A load-carrying robot has an open cargo well. This part closes the well's front end and stops the cargo from sliding forward. 200 are needed a year.

Heights are from the ground, widths from the vehicle's centre plane.
- Hull sides: inner faces at 407 mm to the left and right.
- Deck: its underside, at 837 mm, rests on the part's top edge.
- Floor: 4 mm plate from 540 to 544 mm, whose front edge butts against the part's rear face.
- All these neighbours are welded steel.
- Load: 500 kg of crates in an emergency stop at 0.6 g, or 2.9 kN, spread over the face above the floor.
- Outdoors, wet and muddy.

The neighbours set a plain rectangle, 814 mm wide; what is left to choose is the thickness and how far it passes the floor.

Spread over 814 × 293 mm, 2.9 kN is 0.0122 MPa. Taken as a strip held only at floor and deck, a 2 mm sheet sees 0.75 × 0.0122 × 293² / 2² = 196 MPa. In 1.5 mm it would be about 350 MPa, right at the yield of S355. So it is 2 mm S355, which welds readily to the steel around it.

The lower edge goes down to 530 mm, 10 mm past the floor's underside. That leaves a land for a fillet weld below the floor as well as above it. The height is then 307 mm. The piece is laser-cut flat, with no bends or holes, and painted after welding.

The part in build123d (millimetres):

```python
"""Well wall."""

from build123d import *

PLATE_T = 3
SHEET_T = 3
THIN_T = 2
HULL_U = 410
INNER_U = HULL_U - PLATE_T
DECK_Z = 840
FLOOR_Z = 540


def outline(points, mode=Mode.ADD):
    """A polygon in the open sketch; a third number rounds that corner."""
    if sum(a[0] * b[1] - a[1] * b[0] for a, b in zip(points, [*points[1:], points[0]])) < 0:
        points = points[::-1]
    face = Face(Wire.make_polygon([(p[0], p[1], 0) for p in points]))
    for p in points:
        if len(p) > 2:
            face = face.fillet_2d(p[2], [face.vertices().sort_by_distance((p[0], p[1], 0))[0]])
    add(face, mode=mode)


def mirrored(half):
    """The whole of an outline that is symmetric about x = 0."""
    return [*half, *[(-p[0], *p[1:]) for p in half[::-1] if p[0]]]


with BuildPart() as wall:
    with BuildSketch():
        outline(mirrored([(INNER_U, FLOOR_Z - 10), (INNER_U, DECK_Z - SHEET_T)]))
    extrude(amount=THIN_T)

result = wall.part
```
